A robot's tray sits on a bent sheet fork that straddles two lifting arms. One cheek of the fork is clamped. The other must be held to its arm but left free to float sideways, because bends and plates vary by about 1 mm. We need something at each of its two screws to allow that: 800 pieces a year.

Along the screw, from the arm's face: a gap of 1.2, then the cheek, 2.66 thick, with an 8.5 hole. The screw is an M5 x 12 with a 9.5 head, and threads into the arm, which is 7.94 thick. It must be fully tight, yet never pinch the cheek.

The tray's weight rests on the arm's top. These points only keep the tray from lifting or sliding, with 70 N at most on one of them.

A tight screw and a loose cheek need a hard sleeve between the head and the arm. It is a plain turned tube of 303 stainless steel, which stays clean without plating.

Its length sets the float. At 5 mm it takes up the 1.2 gap and the 2.66 cheek, and leaves 1.14 under the head. So the cheek can move just over 1 mm either way. The screw still has 7 mm of thread in the arm.

The outside is 8 in the cheek's 8.5 hole, loose enough to slide, while the 9.5 head still overlaps the hole and keeps the cheek on. The bore is 5.2 for the M5 screw, which leaves a wall of 1.4 to take the clamping. If one bush takes all 70 N, it presses the cheek's edge with 70 / (8 x 2.66) = 3.3 MPa.

The model, in FreeCAD:

```python
"""Carrier bush."""

import FreeCAD as App
import Part
from FreeCAD import Vector

CARRIER_BUSH = (5.2, 8, 5)


def tube(bore, d, length):
    return Part.makeCylinder(d / 2, length).cut(Part.makeCylinder(bore / 2, length))


result = tube(*CARRIER_BUSH)
Part.show(result)
```
